Inside a walking robot's torso a lithium polymer pack needs a seat. Datum: the back plate's inner face, midway between two holes.

1. The holes are 3.2 mm, 18 mm to each side, in 1.5 mm sheet. Behind them stand spacers with M3 threads, 15 mm long.
2. The chest plate's inner face is 40.5 mm ahead.
3. Servo cases lie below, with their tops 24.5 mm under the datum; a strap must pass between them and the seat.
4. The pack is 72 mm wide, 34 deep and 17 high, weighs 94 g and lies flat on 1.5 mm of foam. The strap holds it down.
5. With the strap open, the pack lifts and leaves sideways.
6. No screw end or sharp point may face the cells.
7. The robot falls over often: allow 50 times the pack's weight, 46 N.

Quantity: 1,000 a year.

Safety of the cells settles the fastening. Two M3 studs are pressed into the tray's back wall with their heads flush. They pass through the back plate into the spacers, so every thread points away from the pack. Makers of such studs ask for 5.6 mm from a hole's centre to the sheet's edge. A wall 46 mm wide and 21.5 mm high would leave 5 mm, 0.6 mm short, so the edges might bulge and the studs grip less. The back wall is therefore 48 mm wide and 22.5 mm high, which gives 6 mm at the sides and top.

The tray is 1.5 mm 5052, laser cut with three bends and anodised. Its underside hangs 16.5 mm below the holes, which leaves 8 mm over the servos for the strap. The end walls stand 75 mm apart inside, for the pack and foam at both ends. They are only 10 mm high, so the pack lifts over them and slides out. The floor stops 3 mm short of the pack's front, and the foam and strap do the rest.

In a fall, 46 N acts about 21 mm from the back wall. That wall is 48 mm wide, or 42 mm without the stud holes, and 980 N mm there gives about 62 MPa, well under the sheet's yield.

CAD program (FreeCAD, mm):

```python
"""Battery tray. The origin is on its underside, midway between the chest and back plates; +Y points to the back plate and +Z up.
The brief's datum, on the back plate's inner face between the holes, is at (0, 20.25, 16.5)."""

import FreeCAD as App
import Part
from FreeCAD import Vector

THIN = 1.5
SERVO_H = 40.5
FACE = SERVO_H / 2
M3 = 3.0
BOARD_HOLE_X = 18.0
BOARD_Z = 60.0
BOARD_HOLE_Z = 25.5
BATTERY = (72.0, 34.0, 17.0)
PAD_T = 1.5
BATTERY_Y = BATTERY[1] / 2 + PAD_T - FACE
TRAY_Z, TRAY_X = 18.0, BATTERY[0] / 2 + PAD_T + THIN
TRAY_DEPTH = 28.0
TRAY_END_W = 20.0
TRAY_END_H = 10.0
# The back wall leaves 6 from the stud holes' centres to its sides and top; the studs need 5.6
TRAY_BACK_W = 48.0
TRAY_BACK_H = 22.5
SIDES = (1, -1)


def root(x, y, heading):
    """Where a bend starts on a sheet's underside; the flange leaves toward heading, in degrees from +x."""
    return App.Placement(Vector(x, y, 0), App.Rotation(Vector(0, 0, 1), heading - 90))


def flange(start, leaf, width, t, angle=90):
    """Makes a bend and puts the flat leaf beyond it."""
    x = width / 2
    profile = Part.Face(Part.makePolygon([Vector(-x, 0, 0), Vector(x, 0, 0), Vector(x, 0, t), Vector(-x, 0, t), Vector(-x, 0, 0)]))
    bend = profile.revolve(Vector(0, 0, 2 * t), Vector(1, 0, 0), angle)
    axis = start * App.Placement(Vector(0, 0, 2 * t), App.Rotation(Vector(1, 0, 0), angle))
    place = axis * App.Placement(Vector(0, 0, -2 * t), App.Rotation())
    return [bend.transformed(start.toMatrix()), leaf.transformed(place.toMatrix())]


def both(points):
    return [(side * x, y) for x, y in points for side in SIDES]


def upright_edges(box):
    return [e for e in box.Edges if abs(e.CenterOfMass.z - THIN / 2) < 0.01]


def plain_leaf(width, length, holes=(), d=None):
    leaf = Part.makeBox(width, length, THIN, Vector(-width / 2, 0, 0))
    leaf = leaf.makeFillet(1, [e for e in upright_edges(leaf) if e.CenterOfMass.y > length / 2])
    for x, y in holes:
        leaf = leaf.cut(Part.makeCylinder(d / 2, THIN + 2, Vector(x, y, -1)))
    return leaf


TRAY_ROOT, STUD_Z = FACE - 2 * THIN, BOARD_Z - BOARD_HOLE_Z


def tray_floor():
    back = Part.makeBox(TRAY_BACK_W, TRAY_DEPTH, THIN, Vector(-TRAY_BACK_W / 2, TRAY_ROOT - TRAY_DEPTH, 0))
    middle_w = 2 * TRAY_X - 8 * THIN
    middle = Part.makeBox(middle_w, TRAY_DEPTH, THIN, Vector(-middle_w / 2, BATTERY_Y - TRAY_DEPTH / 2, 0))
    middle = middle.makeFillet(2, upright_edges(middle))
    ends_w = 2 * TRAY_X - 4 * THIN
    ends = Part.makeBox(ends_w, TRAY_END_W, THIN, Vector(-ends_w / 2, BATTERY_Y - TRAY_END_W / 2, 0))
    return back.multiFuse([middle, ends]).removeSplitter()


def tray_flanges():
    studs = both([(BOARD_HOLE_X, STUD_Z - TRAY_Z - 2 * THIN)])
    return [*[(root(side * (TRAY_X - 2 * THIN), BATTERY_Y, 90 - 90 * side), plain_leaf(TRAY_END_W, TRAY_END_H - 2 * THIN), TRAY_END_W) for side in SIDES],
            (root(0, TRAY_ROOT, 90), plain_leaf(TRAY_BACK_W, TRAY_BACK_H - 2 * THIN, studs, M3), TRAY_BACK_W)]


def make_battery_tray():
    """Hangs on the back plate by two flush studs. With the strap open the battery lifts over an end and comes out sideways"""
    parts = []
    for start, leaf, width in tray_flanges():
        parts += flange(start, leaf, width, THIN)
    return tray_floor().multiFuse(parts).removeSplitter()


result = make_battery_tray()
Part.show(result)
```
